The rear wall of an outdoor robot's hull carries its controls and service door. In mm: x from centre, y rearward from 195 behind the front axle, z from the ground.

- Hull sides, inner faces x ±181, end at y 273: rivets at y 263, z 240, 400, 470.
- Deck, top z 206, ends at y 350: M5 threads at x ±96, y 319, driven from above.
- Lid frame, underside z 494.5: M5 screws at x 0, ±128, y 338.5.
- Door, 230 x 270, centred at z 351: eight M5 screws round a 215 x 255 rectangle, at corners and mid-sides. A battery 166 wide and 209 high passes.
- Main switch, 43 across, at x -146, z 345, four M5 on a 46 square. M22 units at x -146, z 275 and x 146, z 345.
- Fans, 50 square, at x ±146, z 440, M4 on a 40 square, blades from 9 behind the wall's inner face; no finger may enter. Outside, a hood 58 wide, 74 high and 28 deep covers each fan's slots and is open only below; the fan's two upper screws hold it.
- Rain; two a year.

The hull sides stop 77 mm short of the deck's end, so this part has to be the rear wall and both corners. I fold it as a U from 2 mm 5052, with side returns that reach 20 mm inside the hull sides and are riveted there.

The foot is long, with a 36 mm flat. The top flange ends at y 329 and the foot's screws are at y 319, so a straight driver passes in front of the flange.

The doorway is 200 x 240 mm: 17 mm free on each side of the battery, and a rim all round for the door's seal. Door, main switch and lid screw into clinch nuts, because 2 mm sheet is too thin for M5 threads.

Each fan moves its air through five upright slots, 6 mm wide and 30 or 44 mm long, cut in the wall itself. All openings come off the laser in one go, before bending.

The slots are this narrow because the blades start 11 mm behind the outer face. ISO 13857 asks for 10 mm behind a 6 mm slot, but for 80 mm behind a 9 mm one, through which a finger would reach the fan. Four slots of 9 mm would leave 1277 mm² open for each fan; these five leave 1125, 12% less.

The hoods keep rain out of the slots, and the foot and the side laps are bedded in sealant. The bends still leave a hole of about 3 x 4 mm at each of the wall's four corners, and the side returns stand 0.4 mm clear of the deck and of the lid frame. Rain would get in at all of these, so they are filled with sealant too, once the cover and the lid frame are on.

The model, in build123d:

```python
"""Rear cover."""

import math
from build123d import *

HULL_HALF = 183
DECK_Z = 198
DECK_T = 8
BASE_REAR = 350
DECK_TOP = DECK_Z + DECK_T
SHEET = 2
BEND_R = 2
LIP = 17
BEND = SHEET + BEND_R
BOX_REAR = 275
HULL_REAR = BOX_REAR - BEND_R
LAP = 20
LAP_RIVET_Z = (240, 400, 470)
REAR_FLANGE_HALF = 176
REAR_FOOT = 36
REAR_FOOT_SCREW = (96, 319)  # ahead of the top flange, so that a straight driver reaches it
WALL_GAP = 0.4  # to the deck and to the lid frame; sealant fills it, and the holes at the wall's corners
DOORWAY = (200, 240)  # for the battery, the fuses and the controller board
DOOR_Z = 351
DOOR_LAP = 15
LID_Z = 500
GASKET_GAP = 2  # lid, door and floor seat on spacers that lie in their gaskets
FRAME_T = 1.5  # the rim frame is bonded onto all the walls, and gives the lid one unbroken seat
RIM_DEPTH = SHEET + GASKET_GAP + FRAME_T
RIM_Z = LID_Z - RIM_DEPTH
WALL_TOP = RIM_Z - WALL_GAP
LID_SCREW_X = 128
LID_SCREW_IN = 7.5
REAR_SCREW_X = (-LID_SCREW_X, 0, LID_SCREW_X)
PANEL_HOLE = 22.3  # IEC 60947 mounting hole
DOORPOST_X = 146  # the middle of the rear wall beside the door
SWITCH_Z = 345
CHARGE_Z = 275
FAN_Z = 440  # the right fan blows in and the left one draws out
GRILLE = ((-16, 30), (-8, 44), (0, 44), (8, 44), (16, 30))  # the fans' slots: off centre and length
GRILLE_SLOT = 6  # no finger reaches the blades, 11 behind the outer face
SWITCH_HOLE = 44
SWITCH_SCREW = 46
CLEAR = {3: 3.4, 4: 4.5, 5: 5.5, 6: 6.6, 8: 9}
RIVET_HOLE = 4.2
CLINCH_HOLE = 6.4
X, Y, Z = Vector(1, 0, 0), Vector(0, 1, 0), Vector(0, 0, 1)
HANGING = (Align.CENTER, Align.CENTER, Align.MAX)


def facing(point, way=Z, along=None):
    """The place at point whose z points along way."""
    return Plane(origin=point, x_dir=along, z_dir=way).location


def on(place, points, z=0):
    return [place * Pos(x, y, z) for x, y in points]


def at(points, z=0):
    return on(Pos(), points, z)


def grid(xs, ys):
    return [(x, y) for x in xs for y in ys]


def both(size):
    return (-size, size)


def axis_of(place, way=Z):
    return (place * Pos(way)).position - place.position


def mirrored(places):
    """The places and their twins on the right side."""
    return [*places, *(facing(Vector(-p.position.X, p.position.Y, p.position.Z), Vector(-axis_of(p).X, axis_of(p).Y, axis_of(p).Z))
                       for p in places)]


def fold(plane, a, b, angle, t=SHEET, r=BEND_R):
    """For a bend on the edge a-b (sheet on its left): the edge's plane, the bend's axis and the plane of the leg, y outward."""
    a, b = plane.from_local_coords(tuple(a)), plane.from_local_coords(tuple(b))
    edge = Plane(origin=(a + b) / 2, x_dir=a - b, z_dir=plane.z_dir)
    radius = t + r if angle > 0 else -r
    leg = Plane(edge.location * Pos(0, 0, radius) * Rot(angle, 0, 0) * Pos(0, 0, -radius))
    return edge, Axis(edge.from_local_coords((0, 0, radius)), edge.x_dir * math.copysign(1, angle)), leg


REAR_WALL = Plane.XZ.offset(-BASE_REAR)
LAP_RIVETS = [facing((HULL_HALF, HULL_REAR - LAP / 2, z), X) for z in LAP_RIVET_Z]
REAR_COVER_SCREWS = at(grid(both(REAR_FOOT_SCREW[0]), REAR_FOOT_SCREW[1:]), DECK_TOP + SHEET)
REAR_SEAT = Pos(0, BASE_REAR - BEND - LID_SCREW_IN, RIM_Z)
REAR_NUTS = on(REAR_SEAT, grid(REAR_SCREW_X, [0]))
DOOR_SEAT = facing((0, BASE_REAR, DOOR_Z), Y, X)
DOOR_HOLES = [(x * (DOORWAY[0] + DOOR_LAP) / 2, y * (DOORWAY[1] + DOOR_LAP) / 2) for x, y in grid((-1, 0, 1), (-1, 0, 1)) if x or y]
DOOR_OPENING = (*both(DOORWAY[0] / 2), *both(DOORWAY[1] / 2))
HOODS_AT = [facing((x, BASE_REAR, FAN_Z), Y, -X) for x in both(DOORPOST_X)]
SWITCH_AT = facing((-DOORPOST_X, BASE_REAR, SWITCH_Z), Y, X)
CHARGE_AT = facing((-DOORPOST_X, BASE_REAR, CHARGE_Z), Y, X)
RELEASE_AT = facing((DOORPOST_X, BASE_REAR, SWITCH_Z), Y, X)
SWITCH_HOLES = grid(both(SWITCH_SCREW / 2), both(SWITCH_SCREW / 2))
REAR_WALL_NUTS = on(DOOR_SEAT, DOOR_HOLES) + on(SWITCH_AT, SWITCH_HOLES)
FAN_HOLES = grid(both(20), both(20))


def outline(points, plane=Plane.XY):
    return Face(Wire.make_polygon([plane.from_local_coords(tuple(point)) for point in points]))


def rectangle(x0, x1, y0, y1):
    return [(x0, y0), (x1, y0), (x1, y1), (x0, y1)]


def panel(plane, points, t=SHEET):
    extrude(outline(points, plane), t, dir=plane.z_dir)


def flange(plane, a, b, angle, leg=0, inset=(0, 0), t=SHEET, r=BEND_R):
    """Bends the sheet on its edge a-b, and adds a flat leg whose ends draw in by inset."""
    edge, axis, beyond = fold(plane, a, b, angle, t, r)
    half = math.dist(tuple(a)[:2], tuple(b)[:2]) / 2
    revolve(outline([(-half, 0, 0), (half, 0, 0), (half, 0, t), (-half, 0, t)], edge), axis, abs(angle))
    if leg:
        panel(beyond, [(-half, 0), (half, 0), (half - inset[0], leg), (inset[1] - half, leg)], t)
    return beyond


def holes(places, d, depth):
    with Locations(*places):
        Cylinder(d / 2, depth, align=HANGING, mode=Mode.SUBTRACT)


def windows(place, boxes, radius, depth):
    """Round-cornered openings (x0, x1, y0, y1), cut from place along its z."""
    for x0, x1, y0, y1 in boxes:
        with BuildSketch(place * Pos((x0 + x1) / 2, (y0 + y1) / 2)) as opening:
            RectangleRounded(x1 - x0, y1 - y0, radius)
        extrude(opening.sketch, depth, mode=Mode.SUBTRACT)


half, low, high = HULL_HALF - SHEET - BEND, DECK_TOP + BEND, RIM_Z - BEND
corners = rectangle(-half, half, low, high)
with BuildPart() as part:
    panel(REAR_WALL, corners)
    flange(REAR_WALL, (-REAR_FLANGE_HALF, low), (REAR_FLANGE_HALF, low), 90, REAR_FOOT)
    flange(REAR_WALL, (REAR_FLANGE_HALF, high), (-REAR_FLANGE_HALF, high), 90, LIP)
    for edge, x in ((corners[1:3], half + BEND_R), ((corners[3], corners[0]), -half - BEND)):
        flange(REAR_WALL, *edge, 90)
        panel(Plane.YZ.offset(x), rectangle(HULL_REAR - LAP, BASE_REAR - BEND, DECK_TOP + WALL_GAP, WALL_TOP))
    holes(mirrored(LAP_RIVETS), RIVET_HOLE, 2 * SHEET)
    holes(REAR_COVER_SCREWS, CLEAR[5], SHEET)
    holes(REAR_NUTS + REAR_WALL_NUTS, CLINCH_HOLE, SHEET)
    holes([SWITCH_AT], SWITCH_HOLE, SHEET)
    holes([CHARGE_AT, RELEASE_AT], PANEL_HOLE, SHEET)
    for place in HOODS_AT:
        windows(place, [(x - GRILLE_SLOT / 2, x + GRILLE_SLOT / 2, *both(length / 2)) for x, length in GRILLE], 2.5, -SHEET)
    holes([hole for place in HOODS_AT for hole in on(place, FAN_HOLES)], CLEAR[4], SHEET)
    windows(DOOR_SEAT, [DOOR_OPENING], 10, -SHEET)

result = part.part
```
